- Function: the rear side of a housing that holds a robot's front leg under its deck. The leg is bolted against it.
- Datum: the leg's outboard face, at the housing's foot.
- Leg: 50.8 mm square, its rear face flat on this part. Two M8 bolts pass through it 25.4 mm inboard, at heights of 38 and 278 mm.
- Outboard wall: 5052-H32 sheet, 6.35 mm thick, just outboard of the datum. Its rear edge meets this part's front face.
- Foot ring below: reaches 60 mm inboard.
- Top plate: 338 mm up, reaching 185 mm inboard.
- Load: 356 N forward or rearward at soil level, 777 mm below the foot, shared with the housing's front side. Also this leg's share of the robot's weight, upward through the two bolts into this part alone: 785 N if the two front legs carried all of its 130 kg and the 30 kg of liquid in its full tanks.
- Needed: two per robot, 40 a year. Exposed to mud and rain.

Everything this part touches is flat, so it is a flat plate, laser cut from the same 6.35 mm 5052-H32 as the wall it is welded to.

Its outboard edge runs 6.35 mm past the leg, over the wall's edge, and ends flush with the wall's outside. The weld can then be laid from outside, where the torch has room.

Beside the wall the plate stays solid over the leg's full 50.8 mm. There the leg bears on it, and two 9 mm holes, 240 mm apart, take the M8 bolts.

At the foot it reaches 58 mm inboard, which leaves 2 mm of the ring for the weld. From there the edge slants inboard at 22° to 173 mm, so the top weld is long and the leg is braced sideways. The window between upright and slanted bar grows from 12 to 85 mm in width. It starts 108 mm up, where the two bars part, and stops 50 mm below the top plate.

CAD program (FreeCAD, mm):

```python
"""Front cheek."""

import math
import FreeCAD as App
import Part
from FreeCAD import Vector

FRONT_LEG = (50.8, 50.8, 3.175)
BRACKET_T = 6.35


class FRONT_BRACKET:
    half = FRONT_LEG[0] / 2
    height = 338
    rake = 0
    rear_foot = 58
    window = (65, 70)
    bolts = (60, 300)


BRACKET_SPREAD = 22
BRACKET_REACH = 173
BRACKET_BAR = 36
BRACKET_HEAD = 50
CLEAR = {3: 3.4, 4: 4.5, 5: 5.5, 6: 6.6, 8: 9, 10: 11, 12: 12.5}


def cos(degrees):
    return math.cos(math.radians(degrees))


def tan(degrees):
    return math.tan(math.radians(degrees))


def ring_face(ring):
    """A flat face from corners (x, y) or (x, y, radius)."""
    points = [Vector(corner[0], corner[1], 0) for corner in ring]
    bends = []
    for i, corner in enumerate(ring):
        p = points[i]
        if len(corner) == 2:
            bends.append((p, None, p))
            continue
        radius = corner[2]
        back = (points[i - 1] - p).normalize()
        ahead = (points[(i + 1) % len(points)] - p).normalize()
        half_angle = back.getAngle(ahead) / 2
        length = radius / math.tan(half_angle)
        middle = p + (back + ahead).normalize() * (radius / math.sin(half_angle) - radius)
        bends.append((p + back * length, middle, p + ahead * length))
    edges = []
    for i, (start, middle, end) in enumerate(bends):
        edges.append(Part.LineSegment(bends[i - 1][2], start).toShape())
        if middle is not None:
            edges.append(Part.Arc(start, middle, end).toShape())
    return Part.Face(Part.Wire(edges))


def outline(corners, windows=(), holes=()):
    """A flat shape from corners (x, y) or (x, y, radius), less windows of the same form and round holes (x, y, diameter)."""
    cuts = [ring_face(window) for window in windows]
    for x, y, d in holes:
        circle = Part.Circle(Vector(x, y, 0), Vector(0, 0, 1), d / 2)
        cuts.append(Part.Face(Part.Wire(circle.toShape())))
    flat = ring_face(corners)
    for cut in cuts:
        flat = flat.cut(cut)
    return flat.Faces[0]


def sheet(shape, thickness, z=0):
    """A flat face of sheet, its underside at height z."""
    return shape.translated(Vector(0, 0, z)).extrude(Vector(0, 0, thickness))


def bracket_flange(b, height, foot, upright, edge, holes=()):
    """One flange of a leg bracket, x up along the web and y inward from it: an upright bar and a slanted one, with a window between."""
    knee, top, inner = (BRACKET_REACH - foot) / tan(BRACKET_SPREAD), height - BRACKET_HEAD, BRACKET_REACH - BRACKET_BAR
    slant = foot - BRACKET_BAR / cos(BRACKET_SPREAD)
    low = max(b.window[1], (upright + 12 - slant) / tan(BRACKET_SPREAD))
    window = [(low, upright, 5), (top, upright, 15), (top, min(slant + top * tan(BRACKET_SPREAD), inner), 15), (low, slant + low * tan(BRACKET_SPREAD), 5)]
    return outline([(0, edge), (height, edge), (height, BRACKET_REACH), (min(knee, height - 20), BRACKET_REACH, 20), (0, foot)], [window], holes)


b = FRONT_BRACKET

t = BRACKET_T  # this side is welded on, not bent from one sheet with the outboard wall and the front side, since the housing is deeper than it is wide
bolts = [(b.height / cos(b.rake) + b.half * tan(b.rake) - drop, b.half, CLEAR[8]) for drop in b.bolts]
plate = sheet(bracket_flange(b, b.height / cos(b.rake) - t * tan(b.rake), b.rear_foot, 2 * b.half, -t, bolts), t, -t / 2)

result = plate
Part.show(result)
```
